This is the frame of a desk robot's second eye, which is squarish. It holds a glass pane in front of a camera.

All sizes run from the lens axis and the flat face of the robot's brow, forward positive:

- Pocket in the brow: 25.2 × 23.2 mm with 4.5 mm corners, 3.75 mm deep.
- Camera lens, 13 mm across, coming through the pocket's floor. Its barrel ends at -0.8 mm and its glass bulges to 0.
- Pane: 24.2 × 22.2 × 0.7 mm with 4.3 mm corners. It must not touch the lens when pressed with 5 N.
- The brow is flat for 18 mm sideways and 14 mm up and down.
- It is wiped with a damp cloth.

150 a year.

Stepped pockets with round corners suit milling from 6061-T6, which is then anodised. The narrowest gap, 2 mm between the wall and the ring round the lens, takes a 1.5 mm cutter.

The front flange, 27 × 25 × 1.3 mm, hides the pocket's edge by 0.9 mm all round and stays on the flat of the brow. Behind it a spigot of 25 × 23 mm goes 3.5 mm into the pocket with 0.1 mm of play a side, to be bonded.

The pane lies in a recess with 0.2 mm of play, on a ledge 1.5 mm wide. Glue in the gap all round holds it and keeps water out. The ledge is 0.5 mm in front of the brow's face, so the glass clears the lens by 0.5 mm, and its front ends 0.1 mm below the frame.

Inside, the frame is sunk to -1.8 mm. Round the lens a ring 15.6 mm across rises again to -0.4 mm and hides the barrel's edge. The lens passes its 13.4 mm bore with 0.2 mm of play a side.

CAD program (CadQuery, mm):

```python
"""Square bezel. Origin: on the brow."""

import cadquery as cq

EDGE = 0.3  # chamfer round the flange's front
EYE_BORE = 13.4
PANE_T = 0.7
SQUARE, SQUARE_R, SQUARE_T, SQUARE_SPIGOT_L = (27, 25), 5.5, 1.3, 3.5
SQUARE_PANE, SQUARE_WELL, SQUARE_WELL_Z, SQUARE_BOSS = 1.2, 2.7, -1.8, (15.6, -0.4)  # in from the outline; floor; round boss


def grown(size, by):
    return size[0] + 2 * by, size[1] + 2 * by


def slab(place, size, r, height):
    """A rounded rectangle, extruded from a place along its z."""
    outline = cq.Sketch().rect(*size).vertices().fillet(r)
    return cq.Workplane("XY", origin=place).placeSketch(outline).extrude(height)


SQUARE_PANE_Z = SQUARE_T - PANE_T - 0.1

frame = (
    slab((0, 0, 0), SQUARE, SQUARE_R, SQUARE_T)
    .faces(">Z").edges().chamfer(EDGE)
    .union(slab((0, 0, -SQUARE_SPIGOT_L), grown(SQUARE, -1), SQUARE_R - 1, SQUARE_SPIGOT_L))
    .cut(slab((0, 0, SQUARE_PANE_Z), grown(SQUARE, -SQUARE_PANE), SQUARE_R - SQUARE_PANE, SQUARE_T))
    .cut(slab((0, 0, SQUARE_WELL_Z), grown(SQUARE, -SQUARE_WELL), SQUARE_R - SQUARE_WELL, SQUARE_T - SQUARE_WELL_Z))
)

boss = (
    cq.Workplane("XY", origin=(0, 0, SQUARE_WELL_Z))
    .circle(SQUARE_BOSS[0] / 2)
    .extrude(SQUARE_BOSS[1] - SQUARE_WELL_Z)
)
bore = cq.Workplane("XY").circle(EYE_BORE / 2).extrude(-SQUARE_SPIGOT_L)

result = frame.union(boss).cut(bore)
```
